- Holds an ultrasonic carpet sensor in the underside of a cleaning robot, and keeps its vibration out of the chassis.
- Datum: the root of the chassis socket, on the sensor's axis; depths run downward.
- Socket: 12.8 mm across at the root, 12.9 at its mouth, 5.6 deep. A 7 mm hole in the root takes the leads.
- Sensor: a can 10.06 mm across, 7 long, 2 g. Its face must lie 8 mm below the root.
- A cover is fitted later from below. Its hole narrows to 13.5 mm at its inner face, 5.8 below the root; its outer face is 9 below.
- Dust, splashes of mop water, and knocks from carpet pile.
- 300,000 a year.

The sensor may not touch the hard plastic anywhere, so the sleeve is a soft cup of silicone, moulded in one piece and gated at its rim.

Between can and socket there is 1.37 to 1.42 mm. The wall is 1.55 mm, so it is squeezed by about a tenth, which holds a 2 g sensor without screw or glue. The bore is 10 mm and the outside 13.1 mm.

A 1 mm ring closes the upper end and keeps the can off the socket's root. With the 7 mm can below it, the sensor's face comes to the required 8 mm, level with the rim. The ring's 6 mm hole lets the leads through.

The open rim stands 1 mm inside the cover's outer face, out of reach of most knocks. It has a small chamfer, down to 12.6 mm, so that the cover's hole finds its way over it.

The part in FreeCAD (millimetres):

```python
"""Sensor sleeve. Its open rim is at z 0 and z points up; the socket's root, the datum, is at z 8."""

import FreeCAD as App
import Part
from FreeCAD import Vector


def spun(*corners):
    """A profile (r, z) turned about z."""
    points = [Vector(r, 0, z) for r, z in corners]
    face = Part.Face(Part.makePolygon(points + points[:1]))
    return face.revolve(Vector(0, 0, 0), Vector(0, 0, 1), 360)


result = spun((5, 0), (6.3, 0), (6.55, 0.5), (6.55, 8), (3, 8), (3, 7), (5, 7))
Part.show(result)
```
